- Front end of a small planetary gear motor. It carries the output bearings and bolts to the customer's bracket. Datum: the mounting face; "behind" is towards the motor.
- Bracket: takes a pilot 22 mm in diameter and 2 mm high, and four M3 screws on a 28 mm circle.
- Two sealed bearings, 8 × 19 × 6: one from 2 ahead to 4 behind, the other from 5 to 11 behind.
- Ring gear, 36 mm outside: its front face lies 9 behind, with a recess 26 mm in diameter and 2.1 deep.
- Four M2 × 35 cap screws (head 3.8 × 2) on a 30 mm circle, midway between the M3 threads. They thread into a plate that starts 35.5 behind.
- Rotating carrier, 22.6 mm in diameter, from 11.9 behind.
- Loads: 50 N sideways, 10 ahead; 50 N along the shaft; 0.71 N m.
- Mass 25 g at most. Dry indoor air.
- 50,000 a year.

The mass limit rules out steel, which would come to about 50 g. In aluminium 6061-T6 the flange weighs about 18 g. It is turned from bar, then drilled and tapped.

Both bearing seats are 18.99 mm, a light press on the 19 mm rings. A 1 mm web with a 16.5 mm bore stands between them as the shoulder for both, so each bearing is pressed in from its own end. At the pilot, 1.5 mm of wall remains round the front seat.

A spigot of 25.95 mm, 1.5 long, centres the ring gear with 0.05 mm of play and stops short of the recess floor.

The case screws sit in counterbores 4.5 deep. Their heads end 2.5 mm below the mounting face, clear of the bracket, and 4 mm of thread reaches into the plate behind.

The M3 holes are tapped 6 deep, twice the diameter, and drilled 7.5, which leaves a 1.5 mm floor. Each has a countersunk mouth.

CAD program (FreeCAD, mm):

```python
"""Front flange."""

import math

import FreeCAD as App
import Part
from FreeCAD import Vector

BODY_D = 36
FLANGE_L = 9
EDGE = 0.3  # chamfer on turned edges
PILOT_D, PILOT_L = 22, 2
MOUNT_PCD, MOUNT_D, MOUNT_START = 28, 3, 45
MOUNT_DRILL, MOUNT_TAPPED, MOUNT_DRILLED, MOUNT_SINK = 2.5, 6, 7.5, 3.4
CASE_PCD, CASE_SCREWS, CASE_HEAD_HOLE = 30, 4, 4.3
CASE_HOLE = 2.4
CASE_HEAD_DEPTH = 4.5
SPIGOT_D = 25.95
SPIGOT_L = 1.5
BEARING_W = 6
OUTPUT_SEAT_D, SEAT_LEAD, WEB_D, WEB_L = 18.99, 0.2, 16.5, 1  # N7 seats, and the shoulder before the second bearing
REAR_BEARING_Z = BEARING_W - PILOT_L + WEB_L

top = FLANGE_L + SPIGOT_L

# half section as (radius, z), outside first, then back down the bore
section = [
    (OUTPUT_SEAT_D / 2 + SEAT_LEAD, -PILOT_L),
    (PILOT_D / 2 - EDGE, -PILOT_L),
    (PILOT_D / 2, -PILOT_L + EDGE),
    (PILOT_D / 2, 0),
    (BODY_D / 2 - EDGE, 0),
    (BODY_D / 2, EDGE),
    (BODY_D / 2, FLANGE_L),
    (SPIGOT_D / 2, FLANGE_L),
    (SPIGOT_D / 2, top - EDGE),
    (SPIGOT_D / 2 - EDGE, top),
    (OUTPUT_SEAT_D / 2 + SEAT_LEAD, top),
    (OUTPUT_SEAT_D / 2, top - SEAT_LEAD),
    (OUTPUT_SEAT_D / 2, REAR_BEARING_Z),
    (WEB_D / 2, REAR_BEARING_Z),
    (WEB_D / 2, BEARING_W - PILOT_L),
    (OUTPUT_SEAT_D / 2, BEARING_W - PILOT_L),
    (OUTPUT_SEAT_D / 2, -PILOT_L + SEAT_LEAD),
]
points = [Vector(r, 0, z) for r, z in section]
profile = Part.Face(Part.makePolygon(points + points[:1]))
flange = profile.revolve(Vector(0, 0, 0), Vector(0, 0, 1), 360)

# screw holes, drilled from the front face of the body
case_pos = Vector(CASE_PCD / 2, 0, 0)
case_hole = Part.makeCylinder(CASE_HOLE / 2, FLANGE_L, case_pos).fuse(
    Part.makeCylinder(CASE_HEAD_HOLE / 2, CASE_HEAD_DEPTH, case_pos)
)

mount_pos = Vector(MOUNT_PCD / 2, 0, 0)
sink_depth = MOUNT_SINK / 2 / math.tan(math.radians(60 / 2))
mount_hole = Part.makeCylinder(MOUNT_D / 2, MOUNT_TAPPED, mount_pos).multiFuse([
    Part.makeCone(MOUNT_SINK / 2, 0, sink_depth, mount_pos),
    Part.makeCylinder(MOUNT_DRILL / 2, MOUNT_DRILLED, mount_pos),
])

for i in range(CASE_SCREWS):
    angle = i * 360 / CASE_SCREWS
    flange = flange.cut(case_hole.rotated(Vector(0, 0, 0), Vector(0, 0, 1), angle))
    flange = flange.cut(mount_hole.rotated(Vector(0, 0, 0), Vector(0, 0, 1), MOUNT_START + angle))

result = flange.removeSplitter()
Part.show(result)
```
